This is the pressure barrel of an upright syringe pump that delivers 103 mL in a 248 mm stroke. Heights are from its foot, which stands on a bronze ring.

- Pressure: 689 bar in use, and no yield at 1,000 bar. The piston seal never goes below 99 mm.
- Piston: enters from below. Its seal is for a 23 mm bore, with lips 23.4 mm across when free. Its crown rises to 362.4 mm.
- Mounting block: 34 mm bore up to 4 mm, M36 × 1.5 thread from 6.5 to 23 mm, 37 mm bore from 23 to 36 mm. A 1/4-20 lock screw presses from one side at 28 mm.
- Tower cover: a 43 mm opening at 38 mm.
- Cap: M40 × 1.5 inside, 18 mm deep to a flat seat that lands on the upper end. An O-ring, 30 mm outside, seals there.
- Contents: water, ethanol, solvents.
- Quantity: 400 a year, each unscrewed yearly for cleaning.

Stress at 1,000 bar decides the wall. The barrel is 41 mm outside, which passes the cover's opening. Its weakest pressurised section is the groove where the cap's thread ends, 38 mm across: √3 × 100 × 38² / (38² − 23²) = 273 MPa. 316LN yields at 280 MPa and resists the liquids. The groove is round, with a 1.5 mm radius, to keep the stress from peaking in a corner.

The cap's mouth, which comes down to 345 mm, decides the groove's height. Under a 15 mm upper thread, the groove's lower side would curve up to 345.09 mm at 40 mm across and to 345.8 mm at the crests of the cap's thread, so the cap would land there and leave a gap at its seat, through which pressure can force the O-ring. A 16 mm thread would clear the cap by only 0.2 mm, which ordinary turning tolerances can use up. The upper thread (`HEAD_THREAD`) is therefore 17 mm long: the groove's side reaches 343.8 mm at those crests, and the cap clears it by 1.2 mm.

It is turned from bar, gun-drilled and honed to 23 mm for the seal. At 363 mm long it leaves 0.6 mm above the piston's crown. The bore opens to 24.6 mm at the foot over 3 mm, so the free lips enter without being cut.

The foot sees no liquid pressure, so it can be thinner. A 33.8 mm neck above the M36 thread takes the lock screw, whose mark then can't spoil the thread. That screw pushes sideways, so two pilots, 33.95 mm below the thread and 36.95 mm above the neck, hold the cylinder square with 0.05 mm of play.

The model, in build123d:

```python
"""Cylinder."""

from build123d import *

MOUTH_D = 37
NOSE_D = 34
PILOT_PLAY = 0.05
BORE = 23
CYL_D = 41
CYL_L = 363
CYL_THREAD = 36
CYL_NECK = 33.8
FOOT_THREAD = 23
HEAD_THREAD = 17  # keeps the lower side of the groove clear of the cap's mouth
CYL_BODY, NOSE_L, PILOT_L = 36.5, 8, 5
HEAD_D, HEAD_RELIEF = 40, (38, 1.5)  # the cap's thread ends in a round groove: diameter, radius
LEAD_IN = (0.8, 3)  # the seals enter over 15 degrees


def outline(points, plane=Plane.XZ):
    """A closed sketch; a third number rounds that corner."""
    with BuildSketch() as sketch:
        Polygon(*[p[:2] for p in points], align=None)
        for x, y, radius in [p for p in points if len(p) == 3]:
            fillet(sketch.vertices().sort_by_distance((x, y, 0))[0], radius)
    return plane * sketch.sketch


NOSE_R, PILOT_R, PILOT_Z = (NOSE_D - PILOT_PLAY) / 2, (MOUTH_D - PILOT_PLAY) / 2, CYL_BODY - PILOT_L
RELIEF_Z = CYL_L - HEAD_THREAD - HEAD_RELIEF[1]
CYLINDER = [(NOSE_R - 0.5, 0), (NOSE_R, 0.5), (NOSE_R, NOSE_L), (CYL_THREAD / 2, NOSE_L + 1), (CYL_THREAD / 2, FOOT_THREAD),
            (CYL_NECK / 2, FOOT_THREAD), (CYL_NECK / 2, PILOT_Z), (CYL_THREAD / 2, PILOT_Z), (PILOT_R, PILOT_Z + 0.5), (PILOT_R, CYL_BODY),
            (CYL_D / 2, CYL_BODY), (CYL_D / 2, RELIEF_Z), (HEAD_D / 2, RELIEF_Z), (HEAD_D / 2, CYL_L - 1), (HEAD_D / 2 - 1, CYL_L)]

with BuildPart() as cylinder:
    revolve(outline([*CYLINDER, (BORE / 2, CYL_L), (BORE / 2, LEAD_IN[1]), (BORE / 2 + LEAD_IN[0], 0)]))
    with Locations((0, 0, RELIEF_Z)):
        Torus(HEAD_RELIEF[0] / 2 + HEAD_RELIEF[1], HEAD_RELIEF[1], mode=Mode.SUBTRACT)

result = cylinder.part
```
